- A cover that gives a dancing robot's metal foot the outline of a shoe. It carries none of the robot's weight but gets kicked and scuffed.
- Datum: the top of the rubber sole, straight below the ankle; y back, z up.
- Sole: 220 × 88 mm, from y = −155 to 65.
- Metal foot: a 6 mm plate, set in 6 mm from the sole's edge. Two ribs on the forefoot rise to z = 16.
- A bright instep bar, 42 mm wide, from y = −38 to −27, rises to z = 29 and should stay in view. Behind it stand the ankle's lugs and heel bar, 20 mm wide, back to y = 47.
- Holes for 2.9 mm tapping screws come up through the plate at x = ±27, y = −106 and x = ±18, y = 32.
- The ankle's rod ends pass over the heel at z = 38.
- Yearly number: 200.

The cover has to drop over a foot whose ankle lugs stand up through it, so the main decision is the opening. It follows the metal with 1 mm of gap: 44 mm wide at the instep bar, then 22 mm wide back past the heel bar. The shell goes on from above in one piece, and the bright bar stands about 5 mm out of it.

It is a smooth loft with a 2 mm wall, domed at toe and heel, at most 24 mm high. That clears the ribs inside and stays below the rod ends at the heel. Its lower rim rests on the sole round the metal plate, except beside the toes: near y = −121 the shell reaches 3 mm past the sole's edge, and for some 20 mm on each side its 2 mm rim hangs just outside the sole. The front bosses carry the shell there.

PA12 sintered from powder suits this free form at 200 a year, takes scuffs, and holds a tapping screw. Four 9 mm bosses stand on the plate, with 2.3 mm holes in which the 2.9 mm screws cut their own thread from below. No fastener shows from above.

CAD program (build123d, mm):

```python
"""Foot shell. The origin is on the ankle's axis, 60 mm above the top of the sole."""

import math
from bisect import bisect
from itertools import accumulate
from build123d import *

def both(half):
    """The corners of a symmetric outline from those of its one half."""
    return [*half, *((-u, *rest) for u, *rest in reversed(half) if u)]


BOSS = 9
ANKLE = 65
HEEL_BAR = (10, 39, -9)  # half its length, behind and below the ankle
SOLE = 5
FOOT_PLATE = 6
FOOT_SCREWS = both([(27, -106), (18, 32)])  # under toes and heel, where the plate hardly bends
INSTEP = (21, -38, -27)
FOOT_SHELL = [(-155, -44, 44, -21, 21, 2.8, 0), (-68, -41, 41, -23, 23, 2.8, 0), (-40, -33, 33, -24, 24, 3.2, 0),
              (-12, -28, 28, -19, 19, 4, 0), (20, -31, 31, -17, 17, 4, 0), (65, -31, 31, -17, 17, 3.5, 0)]


def belt(*circles):
    """The face inside a belt laid anticlockwise round circles (u, v, r). A negative radius presses in from outside."""
    runs = []
    for (u, v, r), (u2, v2, r2) in zip(circles, [*circles[1:], circles[0]]):
        angle = math.atan2(v2 - v, u2 - u) - math.acos(max(-1, min(1, (r - r2) / math.hypot(u2 - u, v2 - v))))
        out = Vector(math.cos(angle), math.sin(angle))
        runs.append((Vector(u, v) + out * r, Vector(u2, v2) + out * r2, Vector(-out.Y, out.X)))
    edges = []
    for (start, end, way), (onward, _, _) in zip(runs, runs[1:] + runs[:1]):
        edges += [Edge.make_line(start, end)] if (end - start).length > 1e-5 else []
        edges += [Edge.make_tangent_arc(end, way, onward)] if (onward - end).length > 1e-5 else []
    return Face(Wire(edges))


def outline(corners):
    """A polygon of corners (u, v) or (u, v, radius)."""
    if sum(a[0] * b[1] - a[1] * b[0] for a, b in zip(corners, corners[1:] + corners[:1])) < 0:
        corners = corners[::-1]
    circles = []
    for before, (u, v, *radius), after in zip(corners[-1:] + corners[:-1], corners, corners[1:] + corners[:1]):
        back, onward = ((Vector(*p[:2]) - Vector(u, v)).normalized() for p in (before, after))
        r = radius[0] if radius else 0
        centre = Vector(u, v) + (back + onward) * (r / abs(back.cross(onward).Z) if r else 0)
        circles.append((centre.X, centre.Y, math.copysign(r, onward.cross(back).Z)))
    return belt(*(c for c, onward in zip(circles, circles[1:] + circles[:1]) if math.dist(c, onward) > 1e-6))


def disc(d, u=0, v=0):
    return Face(Wire.make_circle(d / 2, Plane((u, v, 0))))


def discs(d, spots):
    return Sketch([disc(d, *spot) for spot in spots])


def along(plane, sketch, start, end, mode=Mode.ADD, rims=(0, 0)):
    """Extrudes a sketch between two heights over a plane. rims rounds the edges at its start and its end."""
    solid = extrude(plane.offset(start) * sketch, abs(end - start), dir=plane.z_dir * math.copysign(1, end - start), mode=Mode.PRIVATE)
    for radius, height in zip(rims, (start, end)):
        if radius:
            solid = solid.fillet(radius, [e for e in solid.edges() if all(abs((e @ t - plane.origin).dot(plane.z_dir) - height) < 1e-4 for t in (0, 0.5, 1))])
    return solid if mode == Mode.PRIVATE else add(solid, mode=mode)


def along_z(sketch, start, end, mode=Mode.ADD, rims=(0, 0)):
    return along(Plane.XY, sketch, start, end, mode, rims)


def posts(plane, spots, height=120):
    """Screw bosses, to be left standing in a cover's room."""
    return along(plane, discs(BOSS, spots), 0, height, Mode.PRIVATE)


def section(x, y0, y1, z0, z1, n, mid, side):
    """The outline across X at x: y0 to y1 wide at height mid, z0 to z1 high. n: 2 an ellipse, 6 nearly square."""
    y, half, edges = (y0 + y1) / 2, (y1 - y0) / 2, []
    for high in (z1 - mid, z0 - mid):
        turns = [k * math.pi / 400 for k in range(401)]
        rise = [abs(math.sin(t)) ** (2 / n) if 0 < k < 400 else 0 for k, t in enumerate(turns)]
        fine = [Vector(x, y + half * math.copysign(abs(math.cos(t)) ** (2 / n), math.cos(t)), mid + high * r) for t, r in zip(turns, rise)]
        run = [0, *accumulate((b - a).length for a, b in zip(fine, fine[1:]))]
        spots = [(bisect(run, s := run[-1] * k / 12) - 1, s) for k in range(1, 12)]
        points = [fine[0], *(fine[i] + (fine[i + 1] - fine[i]) * ((s - run[i]) / (run[i + 1] - run[i])) for i, s in spots), fine[-1]]
        ways = [Vector(0, 0, math.copysign(run[-1] / 12, way * high)) for way in (1, -1)]
        edges.append(Edge.make_spline(points, ways, parameters=list(range(13)), scale=False))
    return Wire([edges[side < 0], Edge.make_line((x, y0, mid), (x, y1, mid))] if side else edges)


def domed(row, depth):
    """Rows that close an end over a depth."""
    x, y0, y1, z0, z1, n, mid = row
    y = (y0 + y1) / 2
    return [(x + depth * (1 - math.sqrt(1 - f * f)), y + (y0 - y) * f, y + (y1 - y) * f, mid + (z0 - mid) * f, mid + (z1 - mid) * f, n, mid)
            for f in (0.12, 0.2, 0.3, 0.4, 0.5, 0.6, 0.7, 0.8, 0.87, 0.93, 0.97, 0.99, 1)]


def even(rows):
    """Rows at even steps, on curves that pass through the given ones and never overshoot them."""
    steps = [math.hypot(b[0] - a[0], max(abs(v - u) for u, v in zip(a[1:5], b[1:5]))) for a, b in zip(rows, rows[1:])]
    rates = [[(v - u) / h for u, v in zip(a, b)] for a, b, h in zip(rows, rows[1:], steps)]
    slopes = [rates[0], *([2 * p * q / (p + q) if p * q > 0 else 0 for p, q in zip(a, b)] for a, b in zip(rates, rates[1:])), rates[-1]]
    out, count = [], min(max(round(sum(steps) / 15), 20), 40)
    for i in range(count):
        s, k = i * sum(steps) / (count - 1), 0
        while k < len(steps) - 1 and s > steps[k]:
            s, k = s - steps[k], k + 1
        t, h = s / steps[k], steps[k]
        out.append([(1 + 2 * t) * (1 - t) ** 2 * a + t * (1 - t) ** 2 * h * p + t * t * (3 - 2 * t) * b + t * t * (t - 1) * h * q
                    for a, b, p, q in zip(rows[k], rows[k + 1], slopes[k], slopes[k + 1])])
    return out


def sculpted(rows, plane, wall=0.0, domes=(0, 0), side=0):
    """A smooth solid along a plane's X through rows, or with wall the room inside it. domes close its ends; side keeps one half."""
    rows = [(*r[:6], r[6] if len(r) > 6 else (r[3] + r[4]) / 2) for r in rows]
    near = [(rows[max(k - 1, 0)], rows[min(k + 1, len(rows) - 1)]) for k in range(len(rows))]
    rows = [(r[0], *(r[i] + wall * math.hypot(1, (b[i] - a[i]) / (b[0] - a[0])) * (1 if i % 2 else -1) for i in range(1, 5)), *r[5:]) for r, (a, b) in zip(rows, near)]
    for way, depth in zip((1, -1), domes):
        first, *rest = rows[::way]
        first = (first[0] + way * (wall if depth else -bool(wall)), *first[1:])
        rows = ((domed(first, way * (depth - wall)) if depth else [first]) + rest)[::way]
    return Solid.make_loft([plane * section(*r[:6], r[6] - side * bool(wall), side) for r in even(rows)])


form = dict(rows=FOOT_SHELL, plane=Plane((0, 0, SOLE - ANKLE), (0, 1, 0), (0, 0, 1)), domes=(64, 30), side=1)
deck, (half, heel, _), (wide, toe, rear) = Plane.XY.offset(SOLE - ANKLE + FOOT_PLATE), HEEL_BAR, INSTEP
with BuildPart() as shell:
    add(sculpted(**form))
    add(sculpted(wall=2, **form) - posts(deck, FOOT_SCREWS), mode=Mode.SUBTRACT)
    along_z(outline(both([(wide + 1, toe - 1, 1), (wide + 1, rear + 1, 3), (half + 1, rear + 1, 7.5), (half + 1, heel + 9, 1)])), -ANKLE, 0, Mode.SUBTRACT)
    along(deck, discs(2.3, FOOT_SCREWS), 0, 8, Mode.SUBTRACT)

result = shell.part
```
